The front housing of a small stepping motor holds a 9 x 4 mm ball bearing in line with the stator's 12 H6 bore; the rotor's air gap is only 0.05 mm. The bearing brings 34 N radially and 15 N axially, either way, besides 4.8 N of preload that presses it forward. Forward from the stator's face, the bearing lies at 3.7 to 7.7 mm and a flange with a 15 H7 bore at 5 to 8 mm; a pilot must stand 0.5 mm beyond it, with two pin holes in its face, 1.5 mm wide and deep, opposite each other on a 12.4 mm circle, at the upper left and lower right seen from the front. The flange's four lugs, 2.5 x 3.6 mm on a 14.4 mm square, reach back to 0.15 mm. Its 2.4 mm pads, on a 16 mm square, are 0.6 mm high. Coil insulation stands 2.2 mm high, with a 12.2 mm bore and flats 8.79 mm from the axis, and has four posts, 0.7 mm thick and 3.6 mm high, on an 18 mm circle, 22.5 degrees off horizontal. Its gate leaves a vestige on the lower right flat, seen from the front, 2.4 mm from the flat's middle toward the bottom. A joint board on the insulation, with a 12.5 mm bore, reaches 3 mm. At the top, a dovetailed lead guide, 9.8 mm wide outside, and its 10.6 mm apron, with a 13.2 mm bore, reach 4.95 mm. Make 100,000 a year.

Windows, hollow and pockets all open along the axis, so the part is die-cast in A380. It is machined from both ends and painted black with the fits masked.

A 12.005 js7 spigot enters the stator by 0.45 mm and is held true to the bearing seat within 0.02 mm. A lip with an 8.3 mm bore stops the bearing. Next to it, 1.5 mm of the seat is 9 H6 and centres the ring. The rest is 9.02 mm and leaves room for retaining compound, which holds the ring against inward thrust.

The nose is 14.98 mm across, so it slides in the flange and mounting screws don't squeeze the seat. The lug windows have 0.08 mm of play at the sides. The front web is 0.9 mm thick and is left out at the lead guide, whose apron would otherwise hit it. Pockets round the insulation's posts leave 0.8 mm of outer wall.

The model, in CadQuery:

```python
"""Front bell. Clamped between flange and stack. Its nose passes through the flange as the dark pilot, and holds the front bearing behind a lip."""

import cadquery as cq
from math import cos, hypot, radians, sin, tan

FRAME = 20
CORNER = 2.3  # cut corners of the black body
EDGE, LEAD_IN = 0.2, 0.3
MOUNT_SQUARE = 16
PILOT_D, PILOT_H = 15, 0.5
FLANGE_T = 3
NOSE_D = PILOT_D - 0.02  # slides into the flange's H7 bore, and leaves the bearing seat round
PIN_HOLE_D, PIN_HOLE_DEPTH = 1.5, 1.5
PIN_HOLE_CIRCLE, PIN_HOLE_ANGLE = 12.4, 135  # the second lies opposite
STACK_Y = 8
BORE = 12
POLES = 8
POLE_PITCH = 360 / POLES
BEARING_D = 9
FRONT_SEAT_D = BEARING_D + 0.02  # the front bearing is bonded in, and takes the shaft's 15 N of thrust both ways
SEAT_LAND = 1.5  # next to the lip the seat has the bearing's own size, and centres the ring while the bond cures
LIP_BORE, LIP_T = 8.3, 0.8
FRONT_BEARING_Y = LIP_T - PILOT_H
BELL_L = STACK_Y - FLANGE_T
OUTER_DRAFT, INNER_DRAFT = 1, 2
CORNER_R = 0.3
BELL_WEB = 0.9
CAVITY, CAVITY_R, FLOOR_R = 8.95, 0.8, 0.5  # from the axis to the wall round the coil ends
SPIGOT_D, SPIGOT_H = BORE + 0.005, 0.45  # js7, a transition fit in the stator's honed H6 bore: it sets the two bearings in line and keeps the air gap even
BOSS_FOOT_D, BOSS_CUT = 12.8, 4  # the boss is machined this far in from the rim
BOSS_TOP_D = BOSS_FOOT_D - 2 * BOSS_CUT * tan(radians(INNER_DRAFT))  # as cast, level with the rim
BAY_W, BAY_FOOT, BAY_DEPTH = 14.6, 3, BELL_L + 0.4  # the web is left out in front of the leads' joints
GATE_FLAT, GATE_ASIDE = -45, -2.4  # the front insulator's gate: the angle of its flat, and its place along it, where the bell's wall is thick
GATE_ROOM, GATE_ROOM_W, GATE_ROOM_H = 0.5, 2.2, 1  # a pocket in that wall takes the gate's vestige
TIE_SQUARE = 14.4
TIE_R = hypot(TIE_SQUARE, TIE_SQUARE) / 2
LUG_T = 2.5
LUG_W = 3.6
LUG_PLAY, WINDOW_RELIEF = 0.08, 0.5  # in the bell's windows, which open toward the coils
BLIND_H = 0.6
BLIND_SEAT_D, BLIND_SEAT_DEPTH = 2.8, BLIND_H + 0.15
POST_CIRCLE = 18
POST_H = 3.6
POST_ANGLE = POLE_PITCH / 2
POST_ROOM_W, POST_ROOM_L, POST_ROOM_H = 1.5, 1.8, POST_H + 0.3  # a pocket in the bell's wall keeps the wire round each post off the frame
GUIDE_W, GUIDE_H, GUIDE_LEAN, GUIDE_PLAY = 9.8, 1.1, 30, 0.08


def octagon(flat):
    """Eight flats at this distance from the axis, one square to each pole."""
    radius = flat / cos(radians(POLE_PITCH / 2))
    angles = [radians((i + 0.5) * POLE_PITCH) for i in range(POLES)]
    return cq.Workplane("XY").polyline([(radius * cos(a), radius * sin(a)) for a in angles]).close()


def frame_outline(corner, radius):
    return (
        cq.Sketch()
        .rect(FRAME, FRAME)
        .vertices()
        .chamfer(corner)
        .reset()
        .vertices()
        .fillet(radius)
        .reset()
    )


def dovetail(start, end, play=0, above=0):
    """The lead exit between two distances in front of the stack; it is widest toward the stack."""
    lean = tan(radians(GUIDE_LEAN))
    sections = []
    for z in (start, end):
        draft = (BELL_L - z) * tan(radians(INNER_DRAFT))
        heights = (FRAME / 2 - GUIDE_H - above * (1 + draft), FRAME / 2 + above * (1 + draft))
        side = [(GUIDE_W / 2 + play + draft + (FRAME / 2 - y) * lean, y) for y in heights]
        outline = side + [(-x, y) for x, y in reversed(side)]
        sections.append(cq.Wire.makePolygon([cq.Vector(x, y, z) for x, y in outline], close=True))
    return cq.Workplane(obj=cq.Solid.makeLoft(sections, True))


def cast_boss(length):
    return cq.Workplane("XY").circle(BOSS_TOP_D / 2).extrude(length, taper=-INNER_DRAFT)


def coil_room(depth):
    """The hollow for the coil ends, round the cast foot of the bearing boss."""
    return (
        octagon(CAVITY)
        .extrude(depth, taper=INNER_DRAFT)
        .edges("not (<Z or >Z)")
        .fillet(CAVITY_R)
        .cut(cast_boss(depth))
        .faces(">Z")
        .edges()
        .fillet(FLOOR_R)
    )


def bell_openings():
    """In the bell: a window for each lug, the bay for the leads' joints, the slot for their exit and the pockets for the insulator's gate and posts."""
    windows = (
        cq.Workplane("XY", origin=(0, 0, BAY_DEPTH))
        .polarArray(TIE_R - WINDOW_RELIEF / 2, 45, 360, 4)
        .rect(WINDOW_RELIEF, LUG_W - LUG_T)
        .offset2D(LUG_T / 2 + LUG_PLAY)
        .extrude(-BAY_DEPTH, taper=-OUTER_DRAFT)
    )
    bay_top = FRAME / 2 - GUIDE_H
    bay = (
        cq.Workplane("XY", origin=(0, 0, BAY_DEPTH))
        .center(0, (BAY_FOOT + bay_top) / 2)
        .rect(BAY_W - 2 * CAVITY_R, bay_top - BAY_FOOT - 2 * CAVITY_R)
        .offset2D(CAVITY_R)
        .extrude(-BAY_DEPTH, taper=-OUTER_DRAFT)
    )
    gate_room = (
        cq.Workplane("XY", origin=(0, 0, GATE_ROOM_H))
        .center(CAVITY, GATE_ASIDE)
        .rect(2 * GATE_ROOM - 2 * CORNER_R, GATE_ROOM_W - 2 * CORNER_R)
        .offset2D(CORNER_R)
        .extrude(-GATE_ROOM_H, taper=-INNER_DRAFT)
        .rotate((0, 0, 0), (0, 0, 1), GATE_FLAT)
    )
    post_rooms = (
        cq.Workplane("XY", origin=(0, 0, POST_ROOM_H))
        .rarray(POST_CIRCLE * cos(radians(POST_ANGLE)), POST_CIRCLE * sin(radians(POST_ANGLE)), 2, 2)
        .slot2D(POST_ROOM_L, POST_ROOM_W, 90)
        .extrude(-POST_ROOM_H, taper=-INNER_DRAFT)
    )
    return (
        windows.union(bay)
        .union(dovetail(0, BAY_DEPTH, GUIDE_PLAY, above=LEAD_IN))
        .union(gate_room)
        .union(post_rooms)
        .cut(cast_boss(BAY_DEPTH))
    )


def end_shield(length, web):
    """The rim on z = 0, the hollow and the spigot."""
    spigot = (
        cq.Workplane("XY", origin=(0, 0, -SPIGOT_H))
        .circle(SPIGOT_D / 2)
        .extrude(SPIGOT_H + BOSS_CUT)
    )
    return (
        cq.Workplane("XY")
        .placeSketch(frame_outline(CORNER, CORNER_R))
        .extrude(length, taper=OUTER_DRAFT)
        .cut(coil_room(length - web))
        .cut(cq.Workplane("XY").circle(BOSS_FOOT_D / 2 + FLOOR_R).extrude(BOSS_CUT))
        .union(spigot)
        .edges("<Z")
        .chamfer(EDGE / 2)
    )


def bearing_bore(seat_depth):
    """The lead-in, the bearing seat with its land, and the bore of the lip."""
    return (
        cq.Workplane("XZ")
        .polyline(
            [
                (0, -SPIGOT_H),
                (FRONT_SEAT_D / 2 + LEAD_IN, -SPIGOT_H),
                (FRONT_SEAT_D / 2, LEAD_IN - SPIGOT_H),
                (FRONT_SEAT_D / 2, seat_depth - SEAT_LAND),
                (BEARING_D / 2, seat_depth - SEAT_LAND),
                (BEARING_D / 2, seat_depth),
                (LIP_BORE / 2, seat_depth),
                (LIP_BORE / 2, STACK_Y + 2 * PILOT_H),
                (0, STACK_Y + 2 * PILOT_H),
            ]
        )
        .close()
        .revolve(360, (0, 0), (0, 1))
    )


seat_depth = STACK_Y - FRONT_BEARING_Y
nose = cq.Workplane("XY", origin=(0, 0, BELL_L)).circle(NOSE_D / 2).extrude(FLANGE_T + PILOT_H)

bell = (
    end_shield(BELL_L, BELL_WEB)
    .union(nose)
    .edges(">Z")
    .chamfer(EDGE / 2)
    .cut(bearing_bore(seat_depth))
    .cut(bell_openings())
    .copyWorkplane(cq.Workplane("XY", origin=(0, 0, STACK_Y + PILOT_H)))
    .polarArray(PIN_HOLE_CIRCLE / 2, PIN_HOLE_ANGLE, 360, 2)
    .hole(PIN_HOLE_D, PIN_HOLE_DEPTH)
    .copyWorkplane(cq.Workplane("XY", origin=(0, 0, BELL_L)))
    .rarray(MOUNT_SQUARE, MOUNT_SQUARE, 2, 2)
    .hole(BLIND_SEAT_D, BLIND_SEAT_DEPTH)
)

result = bell
```
